The ball head of a desk robot needs a back that a repairer can take off alone, with the head still standing on its neck. From the head's centre, y to the back and z up, the outside is a spheroid 91 mm across and 77 mm high. The front shell ends at y 11 in an oval mouth 85.9 by 72.3 mm inside; it carries the neck and offers four screw bosses for 2.2 by 6.5 mm screws at x ±24, z ±20.5, with their faces at y -17. The body's top lies 0.3 mm below z -32, and the ear fixings at x ±43, y 0, z 5 need the front shell's inside clear for 15 mm above and below them. It should survive a 750 mm fall; 20,000 a year, white, for indoor use.

This is a lid, so it carries nothing that would have to come off with it. I mould it in white ABS, about 2.4 mm thick, drawn straight to the back. The underside starts at z -32 and rises one degree toward the back, which gives the mould its draft and keeps the shell clear of the body.

A lip 1.3 mm thick reaches 2.5 mm into the front shell with 0.15 mm of play and lines up the two skins. It is cut away round both ears and across the floor.

The bosses lie deep inside, so four hollow wells run forward to meet them. Each has a bore 4.8 mm wide at its bottom for a 4.2 mm screw head, a 1.3 mm wall and a 1.6 mm floor. The bore widens by 0.7 degrees a side to about 6 mm at the skin, about 45 mm away, so that the long core pins draw out. Short screws then do for all four corners.

CAD program (CadQuery, mm):

```python
"""Head rear shell."""

import math
import cadquery as cq

HEIGHT = 120
WALL = 2.4  # all shells
DRAFT = 1  # degrees on walls
PIN_DRAFT = 0.7  # degrees on bosses, ribs and wells
SCAR_R, SCAR_DEEP = 2.8, 0.5  # pockets that clear the vestiges of gates
SMALL = dict(d=2.2, length=6.5, head=4.2, high=1.8, pilot=1.8, clear=2.6, boss=2.3)
NECK_Z = 49.2
LIP_H, LIP_T, LIP_PLAY = 2.5, 1.3, 0.15  # the laps of body and head
WELL_R, WELL_WALL, WELL_FLOOR = 2.4, 1.3, 1.6  # sunk screw wells
NECK_GAP = 0.3
HEAD_R, HEAD_HALF = 45.5, 38.5
HEAD_Z = HEIGHT - HEAD_HALF
HEAD_FLOOR = NECK_Z + NECK_GAP - HEAD_Z
HEAD_SPLIT = 11  # the shells meet behind the ears
RIM_T, LIP_GAP_W = 1.2, 49  # front shell at the lap, and where the lip stops short of the floor
HEAD_SCREW_X, HEAD_SCREW_Z, HEAD_SCREW_Y = 24, 20.5, -17
EAR_Z = 86.6
EAR_SINK = 1.9
FAR = 70  # a cut that runs right through


def lean(length, angle=DRAFT):
    return length * math.tan(math.radians(angle))


def polar(radius, angle):
    return radius * math.cos(math.radians(angle)), radius * math.sin(math.radians(angle))


def on_head(z, angle, depth=0):
    """The plane that touches the head z above its centre, facing that bearing; x is level, z points out."""
    out, r = cq.Vector(*polar(1, angle)), HEAD_R * math.sqrt(1 - (z / HEAD_HALF) ** 2)
    normal = (out * (r / HEAD_R**2) + cq.Vector(0, 0, z / HEAD_HALF**2)).normalized()
    return cq.Plane(out * r + cq.Vector(0, 0, z) - normal * depth, cq.Vector(0, 0, 1).cross(out), normal)


LEFT_EAR, RIGHT_EAR = (on_head(EAR_Z - HEAD_Z, angle, EAR_SINK) for angle in (0, 180))
HEAD_BOSSES = [(i * HEAD_SCREW_X, j * HEAD_SCREW_Z) for i in (-1, 1) for j in (-1, 1)]


def posts(radius, y):
    """A drafted post at each head screw: radius at its tip at y, growing toward +y."""
    post = cq.Solid.makeCone(radius, radius + lean(FAR, PIN_DRAFT), FAR, dir=cq.Vector(0, 1, 0))
    return cq.Workplane(
        obj=cq.Compound.makeCompound([post.moved(cq.Location((x, y, z))) for x, z in HEAD_BOSSES])
    )


def head_skin(inset=0):
    """The head's spheroid, inset from its skin."""
    return (
        cq.Workplane(cq.Plane((0, 0, 0), (0, -1, 0), (-1, 0, 0)))
        .moveTo(0, inset - HEAD_HALF)
        .ellipseArc(HEAD_R - inset, HEAD_HALF - inset, -90, 90)
        .close()
        .revolve(360, (0, 0), (0, 1))
    )


def lap(y, inset):
    """The oval of the front shell's mouth at y, inset from its inner face."""
    scale_at_split = math.sqrt(1 - (HEAD_SPLIT / HEAD_R) ** 2)
    return cq.Workplane("XZ", origin=(0, y, 0)).ellipse(
        *(half * scale_at_split - RIM_T - inset - lean(abs(HEAD_SPLIT - y)) for half in (HEAD_R, HEAD_HALF))
    )


def beyond(plane, offset=0):
    """A block that fills the side the plane faces."""
    return cq.Workplane(plane).workplane(offset=offset).rect(4 * FAR, 4 * FAR).extrude(2 * FAR)


floor = cq.Plane((0, HEAD_SPLIT, HEAD_FLOOR), (1, 0, 0), (0, -lean(1), 1))
inner = LIP_PLAY + LIP_T

room = (
    cq.Workplane(obj=cq.Solid.makeLoft([lap(HEAD_SPLIT, inner).val(), lap(HEAD_R, inner).val()], True))
    .intersect(head_skin(WALL))
    .intersect(beyond(floor, WALL - 0.2))
)

lip = (
    lap(HEAD_SPLIT, LIP_PLAY)
    .extrude(LIP_H)
    .cut(lap(HEAD_SPLIT, inner).extrude(LIP_H))
    .cut(cq.Workplane(origin=(0, 0, HEAD_FLOOR)).box(LIP_GAP_W, FAR, 10 * WALL))
)
for ear in (LEFT_EAR, RIGHT_EAR):
    lip = lip.cut(cq.Workplane(ear).box(FAR, 30, 30))

wells = head_skin(WALL / 2).intersect(posts(WELL_R + WELL_WALL, HEAD_SCREW_Y))
screw_holes = (
    cq.Workplane("XZ", origin=(0, HEAD_SCREW_Y, 0))
    .pushPoints(HEAD_BOSSES)
    .circle(SMALL["clear"] / 2)
    .extrude(-2 * WELL_FLOOR)
)

shell = (
    head_skin()
    .intersect(beyond(floor))
    .intersect(beyond(cq.Plane.named("ZX", (0, HEAD_SPLIT, 0))))
    .cut(room)
    .union(lip)
    .union(wells)
    .cut(posts(WELL_R, HEAD_SCREW_Y + WELL_FLOOR))
    .cut(screw_holes)
    .cut(cq.Workplane(origin=(0, HEAD_SPLIT, HEAD_FLOOR)).box(2 * SCAR_R, 2 * SCAR_DEEP, 3 * WALL))
)

result = shell
```
